The rear end of a sealed servo motor holds a bearing, a resolver and two connectors; 3,000 a year. From its joint with the stator stack (85.9 square, 80 mm register 2.5 deep), coil ends 73.2 across reach back 14.1. A 32 x 9 bearing lies from 8.5 to 17.5, slides, brings 360 N, and needs a 1.5 mm wave washer behind it and a 1.5 mm O-ring round it. A resolver 52.4 across seats at 23.5, held by two cleats that reach from its groove, whose front edge is 40 back, to ledges on the housing; their M3 screws stand at radius 30.5, at 165 and 345 degrees. Four M4 bolts enter 6.5 at (23.5, 37) and every quarter turn, a 4 mm pin 7 at (23.5, -37). Two connectors point along +y at x = ±20, 29.5 back, with 28.4 mm tails and M3 screws 29.36 apart, each with a seal under its head. Leads pass from coils to connectors, and one earths the housing. A cover closes the back with M3 screws at (±36.7, -24.7), (-36.7, 24.7) and (36.7, 26.7).

Pockets from both ends, posts and a connector pad make this a die casting in A380, with the seats turned afterwards. A web starting 17.5 mm back divides the coil room from the wiring room, and three windows in it let the leads through.

In the web's middle a 41 mm hub holds the bearing. The bore is 32.01, so the ring can slide, and runs to 19, which leaves 1.5 for the washer. The O-ring's groove, 34.4 across, sits at mid-bearing. Behind the web a recess of 52.44 takes the resolver, which can be turned in it.

The upper half swells into a pad as wide as the body, milled flat 48.5 above the axis, with two 29 mm holes and about 5.5 mm of metal for the connector screws. Two posts take the resolver's screws, with ledges beside them, and a third takes an earth screw. From the joint to the rear face it is 49 mm long.

CAD program (CadQuery, mm):

```python
"""Rear housing."""

from math import copysign, cos, radians, sin, tan
import cadquery as cq

SLIP = 0.02
BEARING_FIT = 0.01
LEAD_IN, EDGE_BREAK = 0.5, 0.3
STOCK = 0.5
DRAFT, DEEP_DRAFT, CORE_DRAFT, PIN_DRAFT, SHORT_DRAFT = 0.8, 1, 1.5, 2, 3
WALL, CAST_R, PIN_TIP_R = 4, 1.5, 0.8
M3, M4, M5 = 3, 4, 5
TAP_DRILL = {M3: 2.5, M4: 3.3, M5: 4.2}
DRILL_POINT = 0.3
BODY = 85.9
RELIEF, RELIEF_R, LOBE_R = 29.3, 5.5, 4
TIE_OUT, TIE_SIDE = 37, 23.5
TIE_HOLES = [(TIE_SIDE, TIE_OUT), (-TIE_OUT, TIE_SIDE), (-TIE_SIDE, -TIE_OUT), (TIE_OUT, -TIE_SIDE)]
OTHER_LOBES = [(x, -y) for x, y in TIE_HOLES]
PIN_LOBE, FREE_LOBES, LOBE_CORE_D = OTHER_LOBES[0], OTHER_LOBES[1:], 6  # the free ones are cored out from the joint faces
SPRING_PIN_D = 4
SPRING_PIN_IN = 7
SPIGOT_D = 79.96
SPIGOT_H = 2.3
COIL_ROOM_D = 77
HOUSING_L = 49
PAD_FRONT, PAD_TOP, PAD_R, HOUSING_PARTING = 8, 48.5, 2, 10
REAR_TAPER = (HOUSING_L - HOUSING_PARTING) * tan(radians(DRAFT))
PAD_AS_CAST = PAD_TOP + REAR_TAPER + STOCK / 2
RIM, WEB_FRONT, WEB_ARM, WEB_HOLE_D = 3.2, 17.5, 27, 24
WEB_BACK = WEB_FRONT + WALL
HUB_D, HUB_FRONT = 41, 7
REAR_BEARING_D = 32
REAR_BEARING_W = 9
REAR_BEARING_AT = 8.5
WAVE_GAP = 1.5
REAR_SEAT_END = REAR_BEARING_AT + REAR_BEARING_W + WAVE_GAP
CORD_GROOVE_D = 34.4
CORD_GROOVE_W = 2
CORD_AT = REAR_BEARING_AT + REAR_BEARING_W / 2
NEST_D, NEST_LIP_D, NEST_SEAT, NEST_END = 59, 47, 23.5, 31  # the resolver's recess
POST_W, POST_FROM, POST_END, POST_TAP = 7.5, 26.8, 37, 7
CLEAT_ANGLES, CLEAT_SCREW_R, LEDGE_FROM, LEDGE_W = (165, 345), 30.5, 34.2, 9
EARTH_ANGLE = 15
EARTH_R = 33
TIE_TAP, COVER_TAP, THROUGH_PAD, TAP_RUNOUT = 8, 6.5, 8, 1.5
COVER_X, COVER_Y = 36.7, 24.7
COVER_KEYED_Y = COVER_Y + 2  # the upper screw at +x is out of pattern, so that the cover goes on one way only
COVER_HOLES = [(COVER_X, COVER_KEYED_Y), (-COVER_X, COVER_Y), (-COVER_X, -COVER_Y), (COVER_X, -COVER_Y)]
COVER_BOSS_R, OPENING_R, OPENING_SLANT, PAD_EXTRA = 3.8, 2, 40, 1.5
SOCKET_X, SOCKET_AT, SOCKET_HOLE_D = 20, 29.5, 29
SHELL_PITCH = 29.36
PAD_HOLES = [(side * SOCKET_X + x * SHELL_PITCH / 2, SOCKET_AT + z * SHELL_PITCH / 2)
             for side in (1, -1) for x, z in ((1, 1), (1, -1), (-1, -1), (-1, 1))]
RESOLVER_D = 52.4
RESOLVER_GROOVE_AT = 16.5
LEDGE_END = NEST_SEAT + RESOLVER_GROOVE_AT


def polar(radius, angle):
    return radius * cos(radians(angle)), radius * sin(radians(angle))


def level(z):
    return cq.Workplane("XY", origin=(0, 0, z))


def with_sides(corners):
    """Each corner's point, the directions to the corners before and after it, and its radius."""
    points = [cq.Vector(x, y, 0) for x, y, _ in corners]
    for k, point in enumerate(points):
        back = (points[k - 1] - point).normalized()
        on = (points[(k + 1) % len(points)] - point).normalized()
        yield point, back, on, corners[k][2]


def rounded_polygon(plane, corners):
    """An outline from (x, y, radius) corners, drawn on a workplane."""
    path = None
    for point, back, on, radius in with_sides(corners):
        half = back.getAngle(on) / 2
        start = point + back * (radius / tan(half)) if radius else point
        path = path.lineTo(start.x, start.y) if path else plane.moveTo(start.x, start.y)
        if radius:
            middle = point + (back + on).normalized() * (radius / sin(half) - radius)
            end = point + on * (radius / tan(half))
            path = path.threePointArc((middle.x, middle.y), (end.x, end.y))
    return path.close()


def narrowed(corners, inset):
    """The corners of an anticlockwise outline, moved in by the inset."""
    moved = []
    for point, back, on, radius in with_sides(corners):
        turn = on.cross(back).z
        corner = point + (back + on) * (inset / turn)
        moved.append((corner.x, corner.y, radius - copysign(inset, turn)))
    return moved


def turned_part(corners, rounded=(), radius=CAST_R):
    """A section revolved about Z, from (diameter, z) corners; those numbered in rounded get the radius."""
    section = [(d / 2, z, radius if k in rounded else 0) for k, (d, z) in enumerate(corners)]
    return rounded_polygon(cq.Workplane("XZ"), section).revolve(360, (0, 0, 0), (0, 1, 0))


def drafted(corners, start, end, angle=DRAFT):
    """A rounded outline drawn out from z = start to z = end, narrowing by its draft."""
    inset = abs(end - start) * tan(radians(angle))
    wires = [rounded_polygon(level(start), corners).val(),
             rounded_polygon(level(end), narrowed(corners, inset)).val()]
    return cq.Workplane(obj=cq.Solid.makeLoft(wires, True))


def drafted_disc(d, start, end, angle, tip=()):
    """A round block from z = start to z = end, narrowing by its draft."""
    end_d = d - 2 * abs(end - start) * tan(radians(angle))
    return turned_part([(0, start), (d, start), (end_d, end), (0, end)], tip, PIN_TIP_R)


def tapped_hole(size, depth):
    """A blind tapped hole along -Z, with the drill's run-out and point."""
    drill, end = TAP_DRILL[size], depth + TAP_RUNOUT
    return turned_part([(0, 0), (0, -end - DRILL_POINT * drill), (drill, -end), (drill, -depth),
                        (size, -depth), (size, 0)])


def spring_pin_hole():
    """A blind drilled hole along -Z, with its lead-in; the pin is pressed down to the drill's cone."""
    d, depth = SPRING_PIN_D, SPRING_PIN_IN
    return turned_part([(0, 0), (0, -depth - DRILL_POINT * d), (d, -depth), (d, -EDGE_BREAK), (d + 2 * EDGE_BREAK, 0)])


def upturned(part):
    return part.rotate((0, 0, 0), (1, 0, 0), 180)


def both_sides(right, left=None):
    return [*right, *((-x, y, radius) for x, y, radius in reversed(left or right))]


def turned(corners, angle):
    c, s = polar(1, angle)
    return [(c * x - s * y, s * x + c * y, radius) for x, y, radius in corners]


def lobe_corners(inset=0):
    """One relieved corner of the square, between its two lobes."""
    half, relief = BODY / 2 - inset, RELIEF - inset
    return [(half, relief, LOBE_R - inset), (relief, relief, RELIEF_R + inset), (relief, half, LOBE_R - inset)]


def body_corners(inset=0, top=None):
    """The square with relieved corners; with top, its upper half is the full-width connector pad."""
    upper = [(BODY / 2 - inset, top - inset, PAD_R)] if top else lobe_corners(inset)
    return both_sides(turned(lobe_corners(inset), -90) + upper)


def core_pins(places, d, start, end):
    """Drafted pins of a die, with rounded tips."""
    pin = drafted_disc(d, start, end, PIN_DRAFT, tip=(2,))
    return [pin.translate((x, y, 0)) for x, y in places]


def spigot_cut():
    """What the lathe takes off a joint face at z = 0 to leave the spigot standing on it."""
    return turned_part([(SPIGOT_D, 0), (2 * BODY, 0), (2 * BODY, WALL), (0, WALL), (0, SPIGOT_H),
                        (SPIGOT_D - 2 * EDGE_BREAK, SPIGOT_H), (SPIGOT_D, SPIGOT_H - EDGE_BREAK)])


def fillet_foot(part, radius):
    """Fillets the foot of what stands down from the second lowest level face."""
    shoulder = part.faces("|Z").faces(">Z[1]").val()
    return part.newObject(shoulder.innerWires()[0].Edges()).fillet(radius)


def pad_blend(sunk=0.05):
    """The fillet where the pad's nose rises from the body."""
    blend = drafted(body_corners(sunk), HOUSING_PARTING, PAD_FRONT - WALL)
    blend = blend.union(level(PAD_FRONT + sunk).circle(BODY).extrude(1))
    blend = fillet_foot(blend, CAST_R)
    return blend.intersect(
        cq.Workplane("XY").box(BODY - 2 * PAD_R, PAD_TOP - PAD_R, BODY, centered=(True, False, True)))


def rear_housing_skin():
    """The outside as cast, parted just behind the rounded nose of the pad."""
    with_pad = body_corners(top=PAD_AS_CAST)
    skin = (
        drafted(with_pad, HOUSING_PARTING, PAD_FRONT)
        .edges("<Z").fillet(CAST_R)
        .union(drafted(body_corners(), HOUSING_PARTING, -STOCK))
        .union(pad_blend())
        .union(drafted_disc(SPIGOT_D + 2 * STOCK, -STOCK, -STOCK - SPIGOT_H, SHORT_DRAFT))
    )
    skin = fillet_foot(skin, PIN_TIP_R)
    return skin.union(drafted(with_pad, HOUSING_PARTING, HOUSING_L + STOCK))


def opening_corners(inset, boss):
    """The housing's open back, round the bosses of the cover screws."""
    half, relief, x, y = BODY / 2 - inset, RELIEF - inset, COVER_X, COVER_Y
    c, s = polar(1, OPENING_SLANT)
    slant, r, round_boss = min(half, x * c + y * s - boss), OPENING_R, boss - 0.1
    return both_sides(*([(relief, -half, r), (relief, (relief * c - slant) / s, r), ((slant - (y - boss) * s) / c, boss - y, r),
                         (half, boss - y, r), (half, upper - boss, r), (x - boss, upper - boss, round_boss),
                         (x - boss, upper + boss, round_boss), (half, upper + boss, r), (half, PAD_TOP - inset - PAD_EXTRA, r)]
                        for upper in (COVER_KEYED_Y, COVER_Y)))


def arm_corners(start, width, angle):
    """A rounded bar from a radius outwards, at an angle."""
    end, half = start + BODY / 4, width / 2
    return turned([(start, -half, OPENING_R), (end, -half, OPENING_R), (end, half, OPENING_R), (start, half, OPENING_R)], angle)


def rear_housing_cores():
    """From the front the room for coil ends and bearing, from the rear that for resolver and leads; they meet in three windows."""
    lean = 2 * (WEB_FRONT - HUB_FRONT) * tan(radians(CORE_DRAFT))
    seat, nest = REAR_BEARING_D - 2 * STOCK, RESOLVER_D - 2 * STOCK
    floor, mouth = PAD_FRONT + WALL, HOUSING_L + 2 * STOCK
    coil_room = turned_part([(0, -WALL), (COIL_ROOM_D, -WALL), (COIL_ROOM_D - 2 * lean, WEB_FRONT),
                             (HUB_D + lean, WEB_FRONT), (HUB_D, HUB_FRONT), (seat, HUB_FRONT),
                             (seat - lean, REAR_SEAT_END - STOCK), (WEB_HOLE_D + lean, REAR_SEAT_END - STOCK),
                             (WEB_HOLE_D, WEB_BACK), (0, WEB_BACK)], rounded=(2, 3, 4, 6))
    web_h = WEB_BACK - (floor - 1)
    web_across = level(floor - 1).rect(BODY, WEB_ARM).extrude(web_h, taper=CORE_DRAFT)
    web_down = (
        level(floor - 1).center(0, -(BODY + WEB_ARM) / 4)
        .rect(WEB_ARM, (BODY + WEB_ARM) / 2).extrude(web_h, taper=CORE_DRAFT)
    )
    posts = [arm_corners(POST_FROM, POST_W, angle) for angle in (*CLEAT_ANGLES, EARTH_ANGLE)]
    ledges = [arm_corners(LEDGE_FROM, LEDGE_W, angle) for angle in CLEAT_ANGLES]
    wiring_room = (
        drafted(opening_corners(REAR_TAPER + RIM, COVER_BOSS_R), mouth, floor, DEEP_DRAFT)
        .edges("<Z").fillet(PIN_TIP_R)
        .cut(web_across)
        .cut(web_down)
        .cut(turned_part([(0, 0), (NEST_D + 3 * lean, 0), (NEST_D, NEST_END), (nest, NEST_END),
                          (nest - lean, NEST_SEAT + STOCK), (NEST_LIP_D, NEST_SEAT + STOCK),
                          (NEST_LIP_D - lean, WEB_BACK), (0, WEB_BACK)], (2, 4, 6), PIN_TIP_R))
    )
    for outlines, end in ((posts, POST_END), (ledges, LEDGE_END)):
        for outline in outlines:
            wiring_room = wiring_room.cut(drafted(outline, floor - 1, end, CORE_DRAFT))
    pins = [*core_pins(FREE_LOBES, LOBE_CORE_D, -2 * STOCK, PAD_FRONT + 1),
            *core_pins([PIN_LOBE], SPRING_PIN_D - STOCK, -2 * STOCK, SPRING_PIN_IN),
            *core_pins(TIE_HOLES, TAP_DRILL[M4] - STOCK / 2, -2 * STOCK, TIE_TAP + 1)]
    return [coil_room, *pins, wiring_room]


POST_HOLES = [*(polar(CLEAT_SCREW_R, angle) for angle in CLEAT_ANGLES), polar(EARTH_R, EARTH_ANGLE)]

seat, nest = REAR_BEARING_D + BEARING_FIT, RESOLVER_D + 2 * SLIP
tie_hole, cover_hole, post_hole = tapped_hole(M4, TIE_TAP), tapped_hole(M3, COVER_TAP), tapped_hole(M3, POST_TAP)
pin_hole = spring_pin_hole()

housing = rear_housing_skin()
for core in rear_housing_cores():
    housing = housing.cut(core)

# the joint face with its spigot, the rear face and the top of the pad
housing = housing.cut(upturned(spigot_cut())).intersect(
    cq.Workplane("XY", origin=(-BODY, -BODY, -BODY))
    .box(2 * BODY, BODY + PAD_TOP, BODY + HOUSING_L, centered=False)
)

# the bearing's seat, its cord groove and the resolver's seat
housing = (
    housing
    .cut(turned_part([(0, HUB_FRONT), (seat + 2 * LEAD_IN, HUB_FRONT), (seat, HUB_FRONT + LEAD_IN),
                      (seat, REAR_SEAT_END), (0, REAR_SEAT_END)]))
    .cut(level(CORD_AT - CORD_GROOVE_W / 2).circle(CORD_GROOVE_D / 2).extrude(CORD_GROOVE_W))
    .cut(turned_part([(0, NEST_SEAT), (nest, NEST_SEAT), (nest, NEST_END - LEAD_IN),
                      (nest + 2 * LEAD_IN, NEST_END), (0, NEST_END)]))
)

# the connectors' holes through the pad
housing = housing.cut(
    cq.Workplane("XZ", origin=(0, PAD_TOP, 0))
    .pushPoints([(SOCKET_X, SOCKET_AT), (-SOCKET_X, SOCKET_AT)]).circle(SOCKET_HOLE_D / 2)
    .pushPoints(PAD_HOLES).circle(M3 / 2)
    .extrude(THROUGH_PAD)
)

for hole, places, z in ((upturned(tie_hole), TIE_HOLES, 0), (upturned(pin_hole), [PIN_LOBE], 0),
                        (cover_hole, COVER_HOLES, HOUSING_L), (post_hole, POST_HOLES, POST_END)):
    for x, y in places:
        housing = housing.cut(hole.translate((x, y, z)))

result = housing
```
